- Keeps a live control board, 8.4 V at most, from touching the aluminium bay it stands in.
- Datum: middle of the bay's floor, z up, y along the bay.
- Bay: flat walls at x = ±4.4 mm, 17.7 mm high. They turn into rounded corners from y = 9.6.
- Board: x −1.7 to −0.7, y 0 to 11.5, z 1.4 to 18.4, with parts on its faces. A slot in the aluminium mating case holds its top edge near y = 0.
- A motor can fills the bay below y = −1.6.
- Locating tongues of the mating case slide down the walls to z = 16.7.
- The insulation must stay put while the board slides in. Up to +60 °C, dry.
- 15,000 a year.

At 8.4 V any sound film insulates, so thickness is a matter of room and handling. I take 0.1 mm PET, which costs the board little space and still holds a fold.

One strip folded into a U covers the floor and both flat walls without a seam at the bottom edges. It is laser-cut and folded warm over a form, and its adhesive back holds it while the board goes in. The outside is 8.8 mm wide to lie against both walls.

The legs are 16 mm high and end 0.7 mm below the locating tongues, which would otherwise catch and peel them. The strip is 10 mm long, from y = −0.8 to 9.2. It therefore stays clear of the motor and ends before the rounded corners, where a flat leg would lift. The board's last 2.3 mm faces unlined metal and relies on its gap. Its top 2.4 mm stands above the legs and is unlined too; where the mating case's slot holds it, the board must be free of copper.

The part in CadQuery (millimetres):

```python
"""Insulating film. A self-adhesive liner for the floor and both walls beside the board

Origin: on the bay's floor, at the middle of the strip's length, which lies at y = 4.2 in the bay.
"""

import cadquery as cq

BAY_W = 8.8
FILM_T = 0.1
FILM_L = 10
FILM_H = 16
FILM_R = 0.5

inside = (
    cq.Workplane("XY", origin=(0, 0, FILM_T))
    .box(BAY_W - 2 * FILM_T, FILM_L, FILM_H - FILM_T, centered=(True, True, False))
    .edges("|Y and <Z")
    .fillet(FILM_R)
)

film = (
    cq.Workplane("XY")
    .box(BAY_W, FILM_L, FILM_H, centered=(True, True, False))
    .edges("|Y and <Z")
    .fillet(FILM_R + FILM_T)
    .cut(inside)
)

result = film
```
